Between the two films of a press switch in a toddler's book, something must hold them apart until a finger presses. Both films are discs of 36 mm and 0.1 mm thick; the lower carries bare contacts, the upper is conductive and bends down onto them. The child presses through 0.85 mm of pile fabric, anywhere within the middle 26 mm, and 1 to 4 N should close the switch. Saliva soaks the fabric and must not reach the contacts. Air under the upper film has to move aside, with no vent to the outside. Each book has four, which makes 80,000 a year.

Double-sided polyester tape, 0.1 mm over its glue, spaces the films and joins them in one step. A steel-rule die cuts it.

The outline is a closed ring, 36 mm outside and 26 mm inside. Its 5 mm band of glue is unbroken, so saliva has no way in.

An open span of 26 mm would close at a touch. Two ribs, 3 mm wide and 6 mm apart, shorten it. They grow from the ring at one end and stop about 2.8 mm short of it at the other, so air can pass between the three fields.

I estimate 1.2 N between the ribs and 3 N on one. Outside them the span is up to 7 mm and it drops to about 0.6 N, below the range. That shortfall remains, and samples must show how much it matters.

The part in CadQuery (millimetres):

```python
"""Key border. A closed ring keeps the wet out; air passes round the ends of the ribs, so it needs no vent."""

import cadquery as cq

FUR_D = 26  # the middle of the fabric, where the child presses
PATCH_D = FUR_D + 10
FILM_T = 0.1  # both films, and the border, which is double-sided tape measured over its glue
RIB_W, RIB_PITCH = 3, 9

ribs = (
    cq.Workplane("XY")
    .pushPoints([(-RIB_W, -RIB_PITCH / 2), (-RIB_W, RIB_PITCH / 2)])
    .slot2D(FUR_D - 2, RIB_W)
    .extrude(FILM_T)
)

border = (
    cq.Workplane("XY")
    .circle(PATCH_D / 2)
    .circle(FUR_D / 2)
    .extrude(FILM_T)
    .union(ribs)
)

result = border
```
